- Closes the magnet's pocket in the flying body of a rebound hardness tester, and gives a spring catch something to hold.
- All heights are from the body's rear face.
- Pocket: 4.2 mm bore; the magnet's end lies 4.2 mm below. Its field must not be short-circuited.
- A loose ring with a 5.4 mm bore sits on the rear face.
- Catch: four sprung fingers forming a 1.9 mm hole, 1.2 mm thick, with its mouth widened to 2.5 mm. At the bottom of its stroke it spans 3.3 to 4.5 mm above the face. Behind it is a chamber 2.5 mm across and 4.5 mm long; a release pin enters the chamber's far end by 2 mm.
- Holds 1.2 N while cocked; takes the shock of each blow.
- 3,000 needed yearly.

Turned in one piece from 303, which is practically non-magnetic. The 4.15 mm shank is 4 mm long and bonds into the pocket, leaving 0.2 mm over the magnet. A 4.8 mm flange bears on the body's rear face, so the blow doesn't load the bond, and it still passes inside the ring.

The barb's square ledge stands 5 mm up, 0.5 mm beyond the hook's lowest position, so the fingers have room to close. At 2.4 mm across it overlaps the 1.9 mm hole by 0.25 mm a side. Its nose tapers to 1.5 mm and finds the hole even when half a millimetre off centre. The 1.8 mm neck lets the fingers shut fully. The barb is 1.9 mm long, which leaves 0.6 mm to the release pin at the end of its travel.

The part in build123d (millimetres):

```python
"""Tail plug."""

from build123d import *

EDGE = 0.3
POCKET_D = 4.2
PLUG_D, PLUG_L, FLANGE_D, FLANGE_L = POCKET_D - 0.05, 4, 4.8, 0.6
NECK_D, NECK_L, BARB_D, BARB_TIP, BARB_L, BARB_LAND = 1.8, 4.4, 2.4, 1.5, 1.9, 0.3
ON_BASE = (Align.CENTER, Align.CENTER, Align.MIN)


def barrel(d, z0, z1, mode=Mode.ADD):
    with Locations((0, 0, (z0 + z1) / 2)):
        Cylinder(d / 2, abs(z1 - z0), mode=mode)


def cone(d0, z0, d1, z1, mode=Mode.ADD):
    with Locations((0, 0, z0)):
        Cone(d0 / 2, d1 / 2, z1 - z0, align=ON_BASE, mode=mode)


def rims(d, *heights):
    """The round edges of that diameter at those heights."""
    return [e for e in edges().filter_by(GeomType.CIRCLE)
            if abs(2 * e.radius - d) < 1e-3 and any(abs(e.arc_center.Z - z) < 1e-3 for z in heights)]


ledge = FLANGE_L + NECK_L
with BuildPart() as plug:
    barrel(PLUG_D, -PLUG_L, 0)
    chamfer(rims(PLUG_D, -PLUG_L), EDGE)
    barrel(FLANGE_D, 0, FLANGE_L)
    barrel(NECK_D, FLANGE_L, ledge)
    barrel(BARB_D, ledge, ledge + BARB_LAND)
    cone(BARB_D, ledge + BARB_LAND, BARB_TIP, ledge + BARB_L)

result = plug.part
```
